A tap's spout swivels on a fixed brass journal, and one of these pieces at each end of its hub must keep metal from rubbing on metal. The journal is 21.5 mm in diameter, between two 25 mm shoulders 30.5 mm apart. The hub is 28 mm long, 26 mm outside and 22 mm in the bore, with a seat 23.5 mm in diameter and 3.2 mm deep in each end. A load on the spout puts 18 N·m of tilting moment on the pair. The place is wet, up to 80 °C, and nobody will grease it. At two in each tap, 6,000 are needed a year.

Ungreased running in water points to acetal, and at this number it is moulded. A sleeve takes the tilting and a flange takes the weight, in one piece.

The sleeve is 23.4 mm outside and 21.7 mm inside. Its two clearances add up to 0.15 mm a side, less than the 0.25 mm between hub and journal, so the brass faces stay apart. It reaches 3 mm into the 3.2 mm seat, and the flange therefore lands on the hub's end face first.

The sleeves' middles are 25 mm apart, so 18 N·m becomes 720 N on 21.7 × 3 mm, or 11 MPa, which acetal bears. Two 1 mm flanges leave 0.5 mm of end play between the shoulders. The flange is 27.5 mm across and covers the whole end of the hub.

The part in CadQuery (millimetres):

```python
"""Bearing ring."""

import cadquery as cq

PLAY = 0.1  # slip fit, on the diameter: once in the hub's seat, twice on the journal
BEARING_D = 27.5
RING_T = 1
JOURNAL_D = 21.5
BEARING_SEAT, BEARING_L = 23.5, 3  # the bearing rings' sleeves carry the spout, so that metal never rubs

result = (
    cq.Workplane("XY")
    .circle(BEARING_D / 2)
    .extrude(RING_T)
    .union(cq.Workplane("XY").circle((BEARING_SEAT - PLAY) / 2).extrude(RING_T + BEARING_L))
    .cut(cq.Workplane("XY").circle((JOURNAL_D + 2 * PLAY) / 2).extrude(RING_T + BEARING_L))
)
```
